One half of the case of a swinging wheel drive. Datum: axle centre on the split plane; u rearward, v up, w into this half, in mm.

- Axle: 4 mm steel at the origin, 108 rpm, 11 N; its collar ends at w 6. It may leave through this half; the wheel's boss then starts at w 9.45.
- Gear pin: 2 x 16, at u 11, centred on the split, held here. The gear's face is at w 1.5; stall load 20 N.
- Motor: 20.1 round with flats 15.1 apart, 25 long, front face u 23.5, axis v 9.5. Tags reach w 8.8 at u 47, 9 wide.
- Pivot: slot 4.9 wide at u 45, v −7, from w 10 to 13.
- Spring: 8 outside, 0.5 wire, seated at u −5, v 10.5, 2.7 N.
- Upper stop: a rib at u 7, v 21.6.
- Otherwise within w 10, u −13 to 53, v −12.6 to 22.5.
- Hair and dust; 400,000 a year.

This half is case, bearing and swing arm at once. Acetal suits all three: it is stiff, and steel runs in it with a little grease. The axle's bore is 2.95 mm long, so 11 N press on it with 11/(4 x 2.95) = 0.9 MPa, which is low at this speed.

Bosses rise to 0.2 mm from collar and gear and serve as thrust faces. The pin's hole is 0.06 mm tight and grips it over 6.3 mm; it is blind, so the pin can't wander out.

The motor lies in a cradle with 0.1 mm of play a side. A window at its rear frees tags and leads and lets the can breathe.

A hollow trunnion, 4.6 mm across, carries the arm; its core keeps the plastic thin. Half of a tapered spigot centres the spring, and the other half of the case completes it. Three screw bosses end in low collars that line up the halves. The walls are 1.5 mm thick.

The part in FreeCAD (millimetres):

```python
"""Gearbox base. x is the brief's u and y its v; the half reaches down from z = 0, so w is -z."""

import FreeCAD as App
import Part
from FreeCAD import Vector
from math import degrees, radians, sin, tan

DRAFT, SHUT_OFF = 0.6, 3  # of walls, and of edges along which the halves of a mould shut on each other
CORNER = 0.8
SMALL_BOSS_D = 4.8
SMALL_PILOT_D = 1.8
PRESS = 0.06
MOTOR_L = 25
MOTOR_D = 20.1
MOTOR_FLATS = 15.1
MOTOR_BOSS = 6.15
TAG_WINDOW = 11
MODULE = 0.5
WORM_PITCH_D = 5
WORM_AT = 12.5
CASE_WALL = 1.5
CRADLE_DEPTH = MOTOR_FLATS / 2 + 0.1
CASE_DEPTH = CRADLE_DEPTH + CASE_WALL
IDLER_TEETH, PINION_TEETH, FINAL_TEETH, GEAR_W, GEAR_HUB = 28, 12, 32, 3, 6
IDLER_U = MODULE * (PINION_TEETH + FINAL_TEETH) / 2
WORM_V = (MODULE * IDLER_TEETH + WORM_PITCH_D) / 2
GEARBOX_U0 = -11
GEARBOX_U1 = 50.1
GEARBOX_V0 = -10.4
GEARBOX_V1 = 21.6
GEARBOX_SCREWS = ((6.5, 18.1), (23, -6.8), (36, -6.8))
AXLE_D = 4
PIN_D = 2
PIN_L = 16
TRUNNION_U, TRUNNION_V, TRUNNION_D, TRUNNION_L, STEP_U, STEP_V = 45, -7, 4.6, 3.6, 3, 10.5
WHEEL_SPRING_U = -5
WHEEL_SPRING_D = 8
WHEEL_SPRING_WIRE = 0.5


def rect(at, length, width, radius=0, grow=0):
    """The corners of a rectangle about a point."""
    x, y = at
    u, v = length / 2 + grow, width / 2 + grow
    r = radius + grow if radius else 0
    return [(x - u, y - v, r), (x + u, y - v, r), (x + u, y + v, r), (x - u, y + v, r)]


def roundings(corners, z):
    """The start, middle, end and centre of the arc at each corner; a sharp corner has no centre."""
    points = [Vector(corner[0], corner[1], z) for corner in corners]
    arcs = []
    for i, corner in enumerate(corners):
        point, radius = points[i], corner[2] if len(corner) > 2 else 0
        if not radius:
            arcs.append((point, point, point, None))
            continue
        back = (points[i - 1] - point).normalize()
        ahead = (points[(i + 1) % len(points)] - point).normalize()
        half_angle = back.getAngle(ahead) / 2
        inward = (back + ahead).normalize()
        arcs.append((point + back * (radius / tan(half_angle)),
                     point + inward * (radius / sin(half_angle) - radius),
                     point + ahead * (radius / tan(half_angle)),
                     point + inward * (radius / sin(half_angle))))
    return arcs


def outline(corners, z=0):
    """A polygon; a corner with a third number is rounded to that radius."""
    arcs = roundings(corners, z)
    edges = []
    for i, (start, middle, end, centre) in enumerate(arcs):
        if centre is not None:
            edges.append(Part.Arc(start, middle, end).toShape())
        edges.append(Part.LineSegment(end, arcs[(i + 1) % len(arcs)][0]).toShape())
    return Part.Face(Part.Wire(edges))


def level(part, z):
    """The edges that lie at the height z."""
    return [edge for edge in part.Edges if all(abs(point.z - z) < 0.001 for point in edge.discretize(3))]


def lean(height, draft=DRAFT):
    """How far a wall of this height leans by its draft."""
    return height * tan(radians(draft))


def drafted(profile, z0, z1, draft=DRAFT, end=0):
    """A prism from z0 to z1, which narrows toward z1 by the draft; end is the radius of its edges there.
    The profile gives the corners for the amount by which it grows."""
    first, last = profile(0), profile(-lean(abs(z1 - z0), draft))
    near, far = roundings(first, z0), roundings(last, z1)
    faces = [outline(first, z0), outline(last, z1)]
    for i, (start, middle, stop, centre) in enumerate(near):
        if centre is not None:
            # a rounded corner is part of a cone
            a, b = start - centre, stop - centre
            side = Part.LineSegment(start, far[i][0]).toShape()
            faces += side.revolve(centre, a.cross(b), degrees(a.getAngle(b))).Faces
        following = (i + 1) % len(near)
        faces.append(Part.Face(Part.makePolygon([stop, near[following][0], far[following][0], far[i][2], stop])))
    prism = Part.Solid(Part.Shell(faces))
    if end:
        prism = prism.makeFillet(end, level(prism, z1))
    return prism


def disc(diameter, at, z0, z1, draft=DRAFT):
    """A round prism from z0 to z1, which narrows toward z1 by the draft."""
    height = abs(z1 - z0)
    return Part.makeCone(diameter / 2, diameter / 2 - lean(height, draft), height,
                         Vector(at[0], at[1], z0), Vector(0, 0, z1 - z0))


def pilots(points, diameter, mouth, floor):
    """Cored holes for thread-forming screws; with their draft they have this diameter half way down."""
    return [disc(diameter + lean(abs(floor - mouth)), point, mouth, floor) for point in points]


def rod(diameter, start, end):
    """A round pin between two points."""
    way = Vector(*end) - Vector(*start)
    return Part.makeCylinder(diameter / 2, way.Length, Vector(*start), way)


def tag_window(x, y):
    """The window for the solder tags, the leads and the rear boss of a motor whose face is at x; it also vents the can."""
    return drafted(lambda grow: rect((x + MOTOR_L + 0.5, y), 9, TAG_WINDOW, grow=grow),
                   -(CASE_DEPTH + 0.1), 0, -SHUT_OFF)


def motor_cradle(x, y):
    """The room for one half of a motor whose face is at x, with 0.1 of play on each side."""
    return [
        drafted(lambda grow: rect((x + MOTOR_L / 2, y), MOTOR_L + 0.2, MOTOR_D + 0.2, 1, grow),
                0, -CRADLE_DEPTH, end=CORNER),
        rod(MOTOR_BOSS + 0.1, (x - 2, y, 0), (x + 1, y, 0)),
        tag_window(x, y),
    ]


def gearbox_outline(grow=0):
    u0, u1, v0, v1, corner = GEARBOX_U0 - grow, GEARBOX_U1 + grow, GEARBOX_V0 - grow, GEARBOX_V1 + grow, 2.5 + grow
    return [(u0, v0, corner), (u1, v0, corner), (u1, v1, corner), (STEP_U - grow, v1, corner),
            (STEP_U - grow, STEP_V + grow, 0.5 - grow), (u0, STEP_V + grow, corner)]


def corner_boss(grow=0):
    """The boss of the first screw, which ends half way into the walls."""
    u, v = GEARBOX_SCREWS[0]
    side = SMALL_BOSS_D + 2
    u0, u1 = STEP_U + CASE_WALL / 2 - grow, u - 1 + side / 2 + grow
    v0, v1 = v + 1 - side / 2 - grow, GEARBOX_V1 - CASE_WALL / 2 + grow
    return [(u0, v0), (u1, v0, 1.2 + grow), (u1, v1), (u0, v1, 2.5 - CASE_WALL / 2 + grow)]


def gearbox_half():
    """One half of the case, which opens at z = 0, with a trunnion and half of the spring's spigot.
    The axle can leave on either side; the gear pin is shut in between two blind holes."""
    face, inside, outside = IDLER_U + WORM_AT, -CRADLE_DEPTH, -CASE_DEPTH
    u, spigot, trunnion = WHEEL_SPRING_U, WHEEL_SPRING_D / 2 - WHEEL_SPRING_WIRE - 0.1, (TRUNNION_U, TRUNNION_V)
    root = inside - 0.5

    half = drafted(gearbox_outline, 0, outside, end=CORNER)
    spigot_face = outline([(u, STEP_V - 0.5), (u + spigot, STEP_V - 0.5), (u + spigot, STEP_V + 5),
                           (u + spigot - 1, STEP_V + 7), (u, STEP_V + 7)])
    half = half.fuse(spigot_face.revolve(Vector(u, 0, 0), Vector(0, 1, 0), 180)).removeSplitter()
    half = half.cut(drafted(lambda grow: gearbox_outline(grow - CASE_WALL), 0, inside))

    blocks = [drafted(lambda grow: rect((face + MOTOR_L / 2 - 0.4, WORM_V - 0.2), MOTOR_L + 2.4, MOTOR_D + 2.8, grow=grow),
                      root, 0),
              drafted(corner_boss, root, 0)]
    blocks += [disc(SMALL_BOSS_D, screw, root, 0) for screw in GEARBOX_SCREWS[1:]]
    blocks.append(disc(AXLE_D + 3, (0, 0), root, -(GEAR_HUB + 0.2)))
    blocks.append(disc(5.4, (IDLER_U, 0), root, -(GEAR_W / 2 + 0.2)))
    for block in blocks:
        half = half.fuse(block).removeSplitter()
    half = half.makeFillet(CORNER, level(half, inside))

    for room in motor_cradle(face, WORM_V):
        half = half.cut(room)

    shoulder, tip = outside - (TRUNNION_L - 0.4), outside - TRUNNION_L
    half = half.fuse(disc(TRUNNION_D, trunnion, outside, shoulder)).removeSplitter()
    half = half.fuse(disc(TRUNNION_D - 0.1, trunnion, shoulder, tip, 40)).removeSplitter()
    half = half.cut(disc(2, trunnion, tip, outside))
    half = half.cut(rod(AXLE_D + 0.2, (0, 0, 0), (0, 0, outside)))
    half = half.cut(rod(PIN_D - PRESS, (IDLER_U, 0, 0), (IDLER_U, 0, -(PIN_L / 2 + 0.1))))
    return half.removeSplitter()


base = gearbox_half()
base = base.multiFuse([disc(4, screw, 0, 0.8, 5) for screw in GEARBOX_SCREWS]).removeSplitter()
for pilot in pilots(GEARBOX_SCREWS, SMALL_PILOT_D, 1, -CASE_DEPTH + 1.2):
    base = base.cut(pilot)

result = base.removeSplitter()
Part.show(result)
```
